- Closes one end of a robot's wrist pivot, holds the bearing's outer ring and keeps the grease in. There is one at each end: 400 a year.
- Datum: the face of the cast boss, 108 mm across, with six M6 threads, 15 deep, on an 88 circle.
- The bearing sits in a 75 mm bore. Its outer ring ends 8 mm below the face, and a 0.5 mm shim lies on it to set the preload.
- The bearing's cage needs 4 mm of free room beyond the ring, out to 67 mm across.
- The shaft's end is 4 mm below the face and turns against this piece.
- Load: about 45 kN of outward thrust when the arm hits a stop.
- Dusty hall.

The thrust comes through the bearing's outer ring, so the cap needs a nose that reaches down to it. The nose is 74.95 mm across, to centre in the bore, and 7.5 long, which with the shim makes up the 8 mm.

Inside, the nose is hollowed to 68 mm, up to 3 mm below the face. This gives the cage 5 mm of room with the shim counted, and leaves the shaft's end 1 mm free. The middle stays closed, so no seal is needed here.

The flange is 106 across and 7 thick. Thrust acts about 8 mm inside the screw circle: 45,000 x 8 / 250 mm of circumference = 1,440 N mm per mm, and 6 x 1,440 / 7² = 176 MPa. C45 bears that. Each M6 sees 45 / 6 = 7.5 kN.

It is turned from bar, drilled and painted, on the outside only. The nose and the flange's underside are masked: a coat of 0.05 mm would make the nose 75.05 mm across, too large for the bore, and paint on the seating faces would upset the preload.

CAD program (build123d, mm):

```python
"""Wrist cap."""

import math
from dataclasses import dataclass
from build123d import *

STOCK = 3           # on machined faces of castings
DRAFT = 1.5         # on cast walls, unless another is given
LEAD_IN = 0.6       # chamfer of bores and shaft ends
PITCH = {3: 0.5, 4: 0.7, 5: 0.8, 6: 1, 8: 1.25, 10: 1.5, 12: 1.75, 16: 2, 20: 2.5}
TAP_DRILL = {3: 2.5, 4: 3.3, 5: 4.2, 6: 5, 8: 6.8, 10: 8.5, 12: 10.2, 16: 14, 20: 17.5}
CLEARANCE = {3: 3.4, 4: 4.5, 5: 5.5, 6: 6.6, 8: 9, 10: 11, 12: 13.5, 16: 17.5, 20: 22}
COUNTERBORE = {5: 10, 6: 11, 8: 15, 10: 18, 12: 20, 16: 26, 20: 33}


def polar(radius, angle, about=(0, 0)):
    return about[0] + radius * math.cos(math.radians(angle)), about[1] + radius * math.sin(math.radians(angle))


def bolt_circle(diameter, count, start=0):
    return [polar(diameter / 2, start + 360 * k / count) for k in range(count)]


def up(z, at=(0, 0)):
    return Plane((*at, z), x_dir=(1, 0, 0), z_dir=(0, 0, 1))


def corners(*points):
    """Rings for belt() that round the corners (u, v, radius) of an anticlockwise polygon."""
    rings = []
    for before, (u, v, radius), after in zip(points[-1:] + points[:-1], points, points[1:] + points[:1]):
        a, b = (Vector(p[0] - u, p[1] - v).normalized() for p in (before, after))
        centre = Vector(u, v) + (a + b).normalized() * (radius / math.sin(math.radians(a.get_angle(b)) / 2))
        rings.append((centre.X, centre.Y, radius if b.cross(a).Z > 0 else -radius))
    return rings


def oblong(u0, v0, u1, v1, radius):
    return corners((u0, v0, radius), (u1, v0, radius), (u1, v1, radius), (u0, v1, radius))


def centred(width, height, radius):
    return oblong(-width / 2, -height / 2, width / 2, height / 2, radius)


def belt(rings, grow=0):
    """The outline of a belt laid anticlockwise round rings (u, v, radius); it runs behind those of negative radius."""
    if len(rings) == 1:
        return Wire.make_circle(rings[0][2] + grow, Plane((*rings[0][:2], 0)))
    normals = []
    for a, b in zip(rings, rings[1:] + rings[:1]):
        heading = math.atan2(b[1] - a[1], b[0] - a[0])
        normals.append(math.degrees(heading - math.acos((a[2] - b[2]) / math.dist(a[:2], b[:2]))))
    edges = []
    for k, (u, v, radius) in enumerate(rings):
        start, end, after = normals[k - 1], normals[k], rings[(k + 1) % len(rings)]
        sweep = (end - start) % 360 if radius > 0 else -((start - end) % 360)
        arc = [polar(radius + grow, start + sweep * f, (u, v)) for f in (0, 0.5, 1)]
        edges += [Edge.make_three_point_arc(*arc), Edge.make_line(arc[2], polar(after[2] + grow, end, after[:2]))]
    return Wire(edges)


def drafted(plane, rings, height, back=0, edge=0, draft=DRAFT):
    """A cast boss, plate or pocket: widest on the plane, drawn height along its normal and back against it, its far edges rounded."""
    levels = sorted({-back, 0, height})
    sections = [belt(rings, -abs(z) * math.tan(math.radians(draft))).moved(Location((0, 0, z))) for z in levels]
    solid = Solid.make_loft(sections, ruled=True)
    if edge:
        ends = [face for face in solid.faces().filter_by(Plane.XY) if abs(face.center().Z) > 0.01]
        solid = solid.fillet(edge, [e for face in ends for e in face.edges()])
    return solid.moved(plane.location)


def prism(plane, rings, height):
    return Solid.extrude(Face(belt(rings)), (0, 0, height)).moved(plane.location)


def turned(outside, inside=(), lead_in=LEAD_IN):
    """The half section of a round piece, from its steps (diameter, from z, to z), with the outer corners chamfered."""
    bore = [(d / 2, z) for d, z0, z1 in inside for z in (z0, z1)] or [(0, outside[0][1]), (0, outside[-1][2])]
    points = [(d / 2, z) for d, z0, z1 in outside for z in (z0, z1)] + bore[::-1]
    profile = []
    for before, point, after in zip(points[-1:] + points[:-1], points, points[1:] + points[:1]):
        a, b = (Vector(p[0] - point[0], p[1] - point[1]) for p in (before, after))
        if point[0] and b.cross(a).Z > 0 and min(a.length, b.length) > 2 * lead_in:
            profile += [(point[0] + lead_in * way.X, point[1] + lead_in * way.Y) for way in (a.normalized(), b.normalized())]
        else:
            profile.append(point)
    return profile


def section(profile):
    """The sketch of a half section (radius, z), to revolve about Z."""
    return Face(Wire.make_polygon([(r, 0, z) for r, z in profile]))


@dataclass
class Facing:
    """Takes the stock off a pad, within a circle of that diameter or a rectangle of that size; hole is the cored opening in it."""
    plane: Plane
    size: object
    hole: float = 0

    def solids(self):
        if isinstance(self.size, tuple):
            w, h = self.size
            return [prism(self.plane, oblong(-w / 2, -h / 2, w / 2, h / 2, 10), STOCK + 2)]
        return [Solid.make_cylinder(self.size / 2, STOCK + 2, self.plane)]


@dataclass
class Seat:
    """A stepped bore from the plane inward: steps are (diameter, depth), and hole is the opening that the last step ends in."""
    plane: Plane
    steps: list
    hole: float = 0

    def solids(self):
        profile, top = [(0, STOCK + 2), (self.steps[0][0] / 2 + LEAD_IN, STOCK + 2)], 0
        for diameter, depth in self.steps:
            mouth = [(diameter / 2 + LEAD_IN, -top), (diameter / 2, -top - LEAD_IN)] if not top or depth - top >= 10 else [(diameter / 2, -top)]
            profile += [*mouth, (diameter / 2, -depth)]
            top = depth
        return [Solid.revolve(section(profile + [(0, -top)]), 360, Axis.Z).moved(self.plane.location)]

    def cored(self, beyond=0, above=STOCK + 1):
        """The rough hole that the core leaves for it, with stock all round."""
        profile, top = [(0, above)], above
        for diameter, depth in self.steps:
            profile += [(diameter / 2 - STOCK, top), (diameter / 2 - STOCK, STOCK - depth)]
            top = STOCK - depth
        if self.hole:
            profile += [(self.hole / 2, top), (self.hole / 2, top := top - STOCK - beyond)]
        else:
            profile[-1] = (profile[-1][0], top := top - (STOCK + beyond if beyond else 0))
        return Solid.revolve(section(profile + [(0, top)]), 360, Axis.Z).moved(self.plane.location)


@dataclass
class Pocket:
    """An oblong recess of that size and corner radius, from the plane inward."""
    plane: Plane
    size: tuple
    radius: float
    depth: float

    def rings(self):
        return centred(*self.size, self.radius)

    def solids(self):
        return [prism(self.plane.offset(-self.depth), self.rings(), self.depth + STOCK + 2)]

    def cored(self):
        """The rough recess that the pattern leaves for it, with stock on its walls and floor."""
        grow = self.depth * math.tan(math.radians(DRAFT)) + STOCK
        return drafted(self.plane.offset(STOCK - self.depth), [(u, v, radius - grow) for u, v, radius in self.rings()], self.depth + 2, draft=-DRAFT)


@dataclass
class Holes:
    """Holes for screws of a size: "clear" goes through depth, under a counterbore of sunk; "tap" is threaded to depth and drilled
    three pitches further, or to drilled; "tap through" is threaded all the way; "drill" and "ream" have the size as their diameter."""
    plane: Plane
    spots: list
    kind: str
    size: float
    depth: float
    sunk: float = 0
    drilled: float = 0
    point: float = 140

    def bore(self):
        """Diameter and depth of the drilled hole, without its point."""
        if self.kind == "tap":
            return TAP_DRILL[self.size], self.drilled or self.depth + 3 * PITCH[self.size]
        if self.kind == "tap through":
            return TAP_DRILL[self.size], self.depth + 1
        return (CLEARANCE[self.size], self.depth + 1) if self.kind == "clear" else (self.size, self.depth)

    def solids(self):
        diameter, depth = self.bore()
        steps = [(diameter, depth)]
        if self.kind == "tap":
            steps.insert(0, (self.size, self.depth))
        elif self.kind == "tap through":
            steps = [(self.size, depth)]
        elif self.sunk:
            steps.insert(0, (COUNTERBORE[self.size], self.sunk))
        tops = [-0.5] + [z for _, z in steps]
        profile = [(d / 2, -z) for (d, z1), z0 in zip(steps, tops) for z in (z0, z1)]
        point = depth + diameter / 2 / math.tan(math.radians(self.point / 2))
        tool = Solid.revolve(section([(0, 0.5), *profile, (0, -point)]), 360, Axis.Z)
        return [tool.moved(self.plane.location * Location(spot)) for spot in self.spots]

    def seats(self):
        """Where the screws' heads bear."""
        return [self.plane.location * Location((*spot, -self.sunk)) for spot in self.spots]


def machine(cuts):
    """Cuts the features from the piece that is being built."""
    for kind in (Facing, Seat, Pocket, Holes):
        if tools := [solid for cut in cuts if isinstance(cut, kind) for solid in cut.solids()]:
            add(tools, mode=Mode.SUBTRACT)


WRIST_PIN = 45
WRIST_BOSS = 108
WRIST_BEARING = (WRIST_PIN, 75, 24)
WRIST_CAP_SPOTS = bolt_circle(88, 6, 30)


@dataclass
class Round:
    outside: list
    inside: list = ()
    cuts: list = ()
    lead_in: float = LEAD_IN

    def profile(self):
        return turned(self.outside, self.inside, self.lead_in)


FIT = 0.05
SHIM = 0.5                                   # the pack in each pivot, picked to set the bearings' preload
SHIM_BORES = {62: 54, 75: 67}                # for each cup: they clear the cage
WRIST_CAP = Round([(WRIST_BEARING[1] - FIT, SHIM - 8, 0), (WRIST_BOSS - 2, 0, 7)], [(SHIM_BORES[WRIST_BEARING[1]] + 1, SHIM - 8, -3), (0, -3, 7)], [Holes(up(7), WRIST_CAP_SPOTS, "clear", 6, 7)])
sizes = WRIST_CAP

with BuildPart() as piece:
    revolve(section(sizes.profile()), Axis.Z)
    machine(sizes.cuts)

result = piece.part
```
